The suction foot of a floor cleaner has a guard roller at each tip, which rolls along walls. Needed is the post that carries the roller.

- It stands on an 8 mm stainless plate with a 12.2 mm hole, and is welded there. On the outer side the plate's edge is 30.5 mm from the hole's centre.
- The roller is 80 mm in diameter and 30 mm high. It turns on a 10 mm shoulder screw with an M8 thread 13 mm long; the screw's shoulder seats on the post.
- The roller's lower face runs 28 mm above the plate.
- Worst load: 1,120 N sideways at the roller's mid-height, when the machine pushes against a wall at full torque.
- Dirty water and detergent.
- 300 pieces a year.

The load acts 28 + 15 = 43 mm above the plate, so the foot sees 1,120 x 43 = 48 Nm. A slim post would put that into a small ring of weld and plate. I make it 54 mm in diameter. On the outer side that leaves 3.5 mm of plate, enough for a fillet weld with 3 mm legs: with its 2.1 mm throat the ring's modulus is about 4,800 mm³, and the stress 10 MPa. The broad top also gives the screw's shoulder a firm seat, and it stays under the 80 mm roller.

It is round, so it is turned from bar. The material is stainless 304, like the plate, for a sound weld and no rust at the joint.

A 12 mm pilot, 4 mm long, drops into the plate's hole and places the post for welding. The M8 hole is 17 mm deep, 4 mm more than the thread, and blind, so no water comes up through it. A 3 mm chamfer breaks the upper edge. The powder coat comes with the finished foot.

The part in CadQuery (millimetres):

```python
"""Tip boss."""

import cadquery as cq

BOSS_PILOT = 12
ROLLER_BOSS = 54
ROLLER_BOSS_HIGH = 28


def half_section(points):
    """The half section through (diameter, z) of a piece that is round about z."""
    return cq.Workplane("XZ").polyline([(d / 2, z) for d, z in points]).close()


def make_roller_boss():
    return half_section([
        (0, -4),
        (BOSS_PILOT - 1, -4),
        (BOSS_PILOT, -3.5),
        (BOSS_PILOT, 0),
        (ROLLER_BOSS, 0),
        (ROLLER_BOSS, ROLLER_BOSS_HIGH - 3),
        (ROLLER_BOSS - 6, ROLLER_BOSS_HIGH),
        (8, ROLLER_BOSS_HIGH),
        (8, ROLLER_BOSS_HIGH - 17),
        (0, ROLLER_BOSS_HIGH - 17),
    ]).revolve(360, (0, 0, 0), (0, 1, 0))


result = make_roller_boss()
```
